Two electrical leads, 3 and 2.5 mm thick, pass down through a robot's shoulder from a fixed housing into an arm that swings 170° beneath it. Something fixed must keep the arm's moving edges off them.

The datum is the floor of a pocket in the housing, at the centre of the leads' opening. The shoulder's axis is 31.5 mm away toward +x.

- The opening is 17 × 6.5 mm with round ends, long side across x, and 10.5 mm deep.
- The arm's top lies 1 mm under the housing. Its arc slot is 8.5 mm wide for the first 6 mm and wider below.
- The pocket leaves 3.6 mm toward +x, 38 mm toward −x and 10 mm to each side, with 14 mm of height.
- There is an M3 thread at x −12.
- The leads carry plugs of 12.3 × 5.7 mm, already fitted.
- 100 a year.

The plugs are too large for any duct with printable walls that fits the opening, so the duct must go round the leads after the plugs have passed. I make it a flat tube with a slit 3 mm wide along one narrow edge, through which the leads are laid.

The tube measures 16.5 × 6 mm outside, 0.25 mm clear of the opening all round. Walls of 1.2 mm leave 14.1 × 3.6 mm inside, so the two leads lie side by side. It reaches 18 mm down: 10.5 through the housing, 1 across the gap and 6.5 into the arm. That is 0.5 mm past the narrow part of the slot, so no moving edge meets the leads. At its rounded ends it still clears the slot's outer wall by about 0.8 mm.

An ear 1.5 mm thick takes the screw. The piece is printed in ASA standing on that ear, so it needs no supports.

The part in CadQuery (millimetres):

```python
"""Lead duct. Stands still round the elbow's leads while the arm's slot passes by. It is open along one edge, so that they are laid in after their plugs have passed. Origin: under its ear."""

import cadquery as cq

LEAD_WAY = (17, 6.5)  # passes the harness's largest plug, 12.3 x 5.7
HOUSING_H = 24.5
POCKET_DEEP, DUCT_DROP, DUCT_WALL, DUCT_EAR, DUCT_SCREW = 14, 7.5, 1.2, 1.5, 12

length, width, drop = LEAD_WAY[0] - 0.5, LEAD_WAY[1] - 0.5, HOUSING_H - POCKET_DEEP + DUCT_DROP
ear_length = width / 2 + DUCT_SCREW + 4.5

ear = (
    cq.Workplane("XY")
    .center(width / 2 - ear_length / 2, 0)
    .rect(ear_length, length)
    .extrude(DUCT_EAR)
    .edges("|Z")
    .fillet(width / 2)
)

duct = (
    cq.Workplane("XY")
    .slot2D(length, width, 90)
    .extrude(-drop)
    .union(ear)
    .faces(">Z")
    .workplane(origin=(0, 0, DUCT_EAR))
    .slot2D(length - 2 * DUCT_WALL, width - 2 * DUCT_WALL, 90)
    .cutBlind(-drop - DUCT_EAR)
    .pushPoints([(0, length / 2)])
    .rect(width - 2 * DUCT_WALL - 0.6, length)
    .cutBlind(-drop - DUCT_EAR)
    .pushPoints([(-DUCT_SCREW, 0)])
    .hole(3.6)
)

result = duct
```
